On this knee-worn prosthesis the knee post stands 15 mm ahead of the shin tube. One part has to join the two.

- Datum: the shin tube's axis, at the upper face of the pyramid adapter's flange.
- Below: that adapter's 5 mm flange, 50 mm square, four M6 on a 36 mm square, centred on the datum.
- Above: the post's 8 mm flange, with the same outline and pattern, centred 15 mm forward. Under it is a pilot 27.95 mm across and 1.8 mm high.
- Keep the two flanges 15 mm apart at most.
- Load: 800 N down and up to 148 N·m fore and aft.
- Both joints must come apart with ordinary keys.
- Indoor use; 5 needed each year.

The two flanges overlap by most of their length. Through bolts would leave half their nuts under the opposite flange, so all eight holes are M6 threads in the plate. The lower screws come up from below and the upper ones go down from above.

148 N·m over 43 mm, from a pair of screws to the flange's far edge, loads each screw with 1,720 N. In a 10 mm plate they get 8 mm or more of thread, and 6061 carries that.

The outline is 68 × 50 mm with 7 mm corners that match the flanges. A 28 mm recess, 2 mm deep, takes the post's pilot with 0.2 mm to spare underneath. The flange therefore seats on its face, and the screws needn't centre the post. It is milled from a block in two set-ups and left bare.

The model, in build123d:

```python
"""Coupling plate."""

from build123d import *

SMALL_BREAK = 0.3
FLANGE = 50
FLANGE_HOLES = 36
FLANGE_R = (FLANGE - FLANGE_HOLES) / 2
FLANGE_BOLTS = [(x * FLANGE_HOLES / 2, y * FLANGE_HOLES / 2) for x in (1, -1) for y in (1, -1)]
COUPLING_X, COUPLING_T, COUPLING_RECESS = (-28, 40), 10, 2
POST_X = 15
POST_SEAT = 28
POST_BOLTS = [(POST_X + x, y) for x, y in FLANGE_BOLTS]
CUT = Mode.SUBTRACT
FROM_BASE = (Align.CENTER, Align.CENTER, Align.MIN)


def rod(d, at, along, length, mode=Mode.ADD):
    with Locations(Plane(at, z_dir=along)):
        Cylinder(d / 2, length, align=FROM_BASE, mode=mode)


def disc(d, z0, z1, at=(0, 0), mode=Mode.ADD):
    rod(d, (*at, z0), (0, 0, z1 - z0), abs(z1 - z0), mode)


def mouth(wide, d, at, along):
    with Locations(Plane(at, z_dir=along)):
        Cone(wide / 2, d / 2, (wide - d) / 2, align=FROM_BASE, mode=CUT)


def outline(points, plane=Plane.XY):
    """A face from corners (x, y) or (x, y, radius)."""
    with BuildSketch(plane) as face:
        with BuildLine():
            Polyline([p[:2] for p in points], close=True)
        make_face()
        for p in points:
            if len(p) > 2 and p[2]:
                fillet(face.vertices().sort_by_distance((*p[:2], 0))[0], p[2])
    return face.sketch


def coupling_outline():
    x0, x1 = COUPLING_X
    return [(x1, -FLANGE / 2, FLANGE_R), (x1, FLANGE / 2, FLANGE_R), (x0, FLANGE / 2, FLANGE_R), (x0, -FLANGE / 2, FLANGE_R)]


with BuildPart() as plate:
    extrude(outline(coupling_outline()), COUPLING_T)
    disc(POST_SEAT, COUPLING_T - COUPLING_RECESS, COUPLING_T, (POST_X, 0), CUT)
    mouth(POST_SEAT + 2 * SMALL_BREAK, POST_SEAT, (POST_X, 0, COUPLING_T), (0, 0, -1))
    for at in (*FLANGE_BOLTS, *POST_BOLTS):
        disc(6, 0, COUPLING_T, at, CUT)

result = plate.part
```
